Background: the front of a welded steel hull has to be closed between its two side walls against mud, stones and water.

1. The walls stand 328 mm apart. Seen from the side, with x forward from the hull's middle and z from the ground, their edge has corners at (319, 447), (433, 340), (433, 213) and (362, 85). The panel lies flush inside that edge.
2. The floor is 3 mm steel with its underside at z 85, and ends at x 320.
3. A lid lies on top at z 447. Two M5 screws hold it from above at x 296, 140 mm either side of the middle. Nobody can reach under them once the lid is on.
4. The top must stay open behind x 280, for access.
5. Two are needed a year.

One strip of 3 mm S235, 328 wide, follows the whole edge with four bends. Separate plates would need four more welds across the front, each a possible leak. The inner bend radius is 4, so the outside is 7.

The lower lip runs back to x 320 and butts against the floor at the same thickness. The upper lip is 39 long and stops at x 280, where the opening begins. It carries the lid's screws: since no spanner gets under it, two 6.4 holes take M5 clinch nuts, 16 mm from the edge.

The blank is laser-cut, bent, welded to walls and floor, and coated with the hull.

The part in CadQuery (millimetres):

```python
"""Nose panel. The hull's tail has a panel of the same section with more holes, which tail = False leaves out here."""

import math
import cadquery as cq

HULL_HALF, HULL_TOP, BELLY_Z = 172, 447, 85
SIDE_T, SKIN_T, SKIN_BEND = 8, 3, 4  # thickness of the side walls, thickness of this sheet, and its inner bend radius
HULL_IN = HULL_HALF - SIDE_T
TOP_X, NOSE_X, KEEL_X = 319, 433, 362
NOSE_TOP, NOSE_LOW = 340, 213
HATCH_X, BELLY_X = 280, 320  # where the end panels stop, above and below
END_SECTION = [(HATCH_X, HULL_TOP), (TOP_X, HULL_TOP), (NOSE_X, NOSE_TOP), (NOSE_X, NOSE_LOW), (KEEL_X, BELLY_Z), (BELLY_X, BELLY_Z)]
LID_SCREWS = [(x, y) for x in (-296, 296) for y in (-140, 140)]
TAIL_SLOPE = math.atan2(HULL_TOP - NOSE_TOP, NOSE_X - TOP_X)
AERIALS = [(35, -75), (35, 45)]  # down the tail's slope, and across
TAIL_STOP, TAIL_SWITCH, TAIL_SOCKET = (95, -110), (95, 110), (110, -35)
TAIL_BREAKERS = {"Charge breaker": ((115, 3), 15), "Converter breaker": ((115, 33), 10), "Arm breaker": ((115, 63), 30)}  # place and amperes
Z = cq.Vector(0, 0, 1)
CLINCH = {4: (5.4, 7.9), 5: (6.4, 8.7)}  # shank, body


def inner_face(points, t):
    """The other face of a bent sheet: one face runs through the points, and the metal lies to their right."""
    line = [cq.Vector(*p) for p in points]
    ways = [(b - a).normalized() for a, b in zip(line, line[1:])]
    far = []
    for p, a, b in zip(line, ways[:1] + ways, ways + ways[-1:]):
        q = p + (a + b).cross(Z) * (t / (1 + a.dot(b)))
        far.append((q.x, q.y))
    return far


def round_bends(body, points, radius):
    edges = [body.edges(cq.selectors.NearestToPointSelector((x, 0, z))).val() for x, z in points]
    return body.newObject(edges).fillet(radius)


def holes(plane, points, d):
    return cq.Workplane(plane).pushPoints(points).circle(d / 2).extrude(-SKIN_T)


TOP_FACE = cq.Plane(origin=(0, 0, HULL_TOP), xDir=(1, 0, 0), normal=(0, 0, 1))
TAIL_FACE = cq.Plane(
    origin=(TOP_X, 0, HULL_TOP),
    xDir=(math.cos(TAIL_SLOPE), 0, -math.sin(TAIL_SLOPE)),
    normal=(math.sin(TAIL_SLOPE), 0, math.cos(TAIL_SLOPE)),
)
tail = False

inner_section = inner_face(END_SECTION, SKIN_T)
panel = (
    cq.Workplane("XZ", origin=(0, HULL_IN, 0))
    .polyline(END_SECTION + inner_section[::-1])
    .close()
    .extrude(2 * HULL_IN)
)
panel = round_bends(panel, END_SECTION[1:-1], SKIN_BEND + SKIN_T)
panel = round_bends(panel, inner_section[1:-1], SKIN_BEND)

panel = panel.cut(holes(TOP_FACE, LID_SCREWS[2:], CLINCH[5][0]))
if tail:
    for points, d in ((AERIALS, 6.5), ([TAIL_STOP, TAIL_SWITCH, TAIL_SOCKET], 22.3), ([p for p, _ in TAIL_BREAKERS.values()], 12.3)):
        panel = panel.cut(holes(TAIL_FACE, points, d))

result = panel
```
